Two ball bearings carry the wheel of an indoor robot in an aluminium housing, and this part keeps them from moving outward. The housing's outer face is the datum; it is 65 mm wide and 70 mm high, and the 52 mm outer ring of the last bearing lies flush with it. Four M5 screws on a 70 mm circle, at 45 degrees to the sides, run through the housing into a reducer behind. An axle collar of 32 mm turns in the middle, and a turning flange of 56 mm begins 4 mm outside the face. Cornering pushes the bearing outward with up to 250 N. Yearly need: 240.

With only 4 mm before the turning flange, the part has to be a flat plate. At 3 mm thick it leaves 1 mm of running clearance.

Its 46 mm bore covers the outer ring by 3 mm all round and clears the collar by 7 mm, so it touches nothing that turns. The lip presses on 462 mm², which is 0.5 MPa at 250 N.

The screws that hold the reducer also clamp this plate, so it needs none of its own. Their 5.5 mm holes leave 5 mm of metal to the edges of a 65 mm square, which matches the housing's width. Corners have a 4 mm radius.

S235 is laser cut in one pass with all its holes. Tumbling takes off the burr that would otherwise hold the plate off the ring, and zinc keeps it from rusting.

The part in CadQuery (millimetres):

```python
"""Bearing retainer."""

import cadquery as cq

CLEAR = {3: 3.4, 4: 4.5, 5: 5.5, 6: 6.6, 8: 9, 10: 11}  # clearance holes, ISO 273
CARRIER_H = 65
BEARING_SHOULDER = 46
RETAINER_T = 3
FRAME_PCD = 70

retainer = (
    cq.Workplane("XY")
    .rect(CARRIER_H, CARRIER_H)
    .extrude(RETAINER_T)
    .edges("|Z")
    .fillet(4)
    .faces(">Z")
    .workplane(origin=(0, 0, RETAINER_T))
    .hole(BEARING_SHOULDER)
    .faces(">Z")
    .workplane(origin=(0, 0, RETAINER_T))
    .polarArray(FRAME_PCD / 2, 45, 360, 4)
    .hole(CLEAR[5])
)

result = retainer
```
